Two openings in the roof of an oil-filled X-ray tank serve for filling and must then be closed for good, so 400 plugs are needed a year. Each opening is an M12 thread 16 mm deep in an aluminium boss, sealed by a copper ring of 12 x 18 x 1.5 mm. A plastic cover lies over the tank with its inner face 20.3 mm above the roof, and the plugs should carry it, each by an M5 screw from above. Between roof and cover lies a steel plate 15.9 mm thick with a 28 mm hole round each plug; it is fitted after the plugs. The oil reaches 60 C.

The plug has two jobs: it presses a sealing ring and acts as a pillar for the cover. It is turned from 19 mm hexagon bar in 6061, so it expands with the aluminium boss and needs no milling for the spanner.

The hexagon's underside covers the 18 mm ring. Its corners measure 22 mm and pass the plate's 28 mm hole. The head is 18.8 mm high, which with the 1.5 mm ring brings its top to the cover's inner face at 20.3 mm.

The shank is 16 mm long, so 14.5 mm of it enters the boss. A relief under the head lets the thread screw home and the shoulder seat flat on the ring.

The M5 hole for the cover is 12 mm deep and stops 6.8 mm above the shoulder. It never meets the oil, so the cover screw needs no seal.

The part in CadQuery (millimetres):

```python
"""Fill plug, upright. Z = 0 is its shoulder, which lies on the ring, 1.5 mm above the tank's roof.

HEAD_BOTTOM, HEAD_TOP, PLATE_Z and DECK_Z are heights from the tilt axis of the X-ray head.
"""

import math

import cadquery as cq

PL13 = 12.7
SHELL = 3
HEAD_BOTTOM = -71
HEAD_TOP = 136
PLATE_Z = HEAD_BOTTOM + SHELL
DECK_Z = PLATE_Z + PL13
TANK = (250, 166, 168)
SEAL_T, PLUG_FLATS, PLUG_L = 1.5, 19, 16
PLUG_H = HEAD_TOP - SHELL - DECK_Z - TANK[2] - SEAL_T

body = (
    cq.Workplane("XZ")
    .polyline([(0, -PLUG_L), (4.8, -PLUG_L), (6, 1.2 - PLUG_L), (6, -3.15), (4.7, -3.15), (4.7, 0), (0, 0)])
    .close()
    .revolve(360, (0, 0, 0), (0, 1, 0))
)

plug = (
    cq.Workplane("XY")
    .polygon(6, PLUG_FLATS / math.cos(math.pi / 6))
    .extrude(PLUG_H)
    .union(body)
    .faces(">Z")
    .workplane(origin=(0, 0, PLUG_H))
    .hole(5, 12)
)

result = plug
```
